- Holds a tape reel on its arbor from the front. The operator takes it off at every reel change, by hand.
- The arbor is a plain 12.7 mm steel shaft. Reels are up to 79 mm wide, so the retainer must clamp at any place along it.
- It is clamped by a bought knob screw, M5 x 16, whose head is 20 mm across; the screw presses on the arbor.
- The reel is plastic, 330 mm across and up to 3 kg. Its hub is 100 mm in diameter; outside that, the flange has large windows and bends easily.
- It must keep the reel from wobbling but carries none of its weight.
- Up to 35 rpm, clean room.
- 300 a year.

To stop wobble, the retainer should press on the reel as far out as the reel is stiff. That is its 100 mm hub, so the disc is 100 mm across and 4 mm thick, and leaves the windows free.

In front of it a 33 mm hub brings the length to 23 mm. The 12.8 mm bore slides on the arbor, and its length keeps the disc square. The hub's wall gives the M5 screw 10 mm of thread, which plastic needs for a screw used daily.

The thread lies 16 mm from the pressing face, so the 20 mm knob clears the disc by 2 mm.

Acetal slides on steel without scratching the arbor or the reel. At 300 a year I turn it from bar and drill the cross hole, which saves a mould. The ends have 1 mm chamfers for the hand.

The part in OpenSCAD (millimetres):

```openscad
// Reel retainer.

$fn = 192;

LEAD_IN = 0.4;
REEL_DISC_D = 100;
REEL_DISC_T = 4;
REEL_DISC_HUB = 33;
RETAINER_L = 23;
RETAINER_SCREW = 16;
REEL_DISC_BORE = 12.8;
EDGE = 1;
eps = 0.01;

// A flanged hub about z; its two ends are chamfered by EDGE, and its bore by LEAD_IN.
module reel_disc(length, screw) {
    disc_r = REEL_DISC_D / 2;
    hub_r = REEL_DISC_HUB / 2;
    bore_r = REEL_DISC_BORE / 2;

    difference() {
        rotate_extrude()
            polygon([
                [disc_r - EDGE, 0],
                [disc_r, EDGE],
                [disc_r, REEL_DISC_T],
                [hub_r, REEL_DISC_T],
                [hub_r, length - EDGE],
                [hub_r - EDGE, length],
                [bore_r + LEAD_IN, length],
                [bore_r, length - LEAD_IN],
                [bore_r, LEAD_IN],
                [bore_r + LEAD_IN, 0]
            ]);

        translate([0, 0, screw])
            rotate([0, 90, 0])
                cylinder(d = 5, h = hub_r + eps);
    }
}

reel_disc(RETAINER_L, RETAINER_SCREW);
```
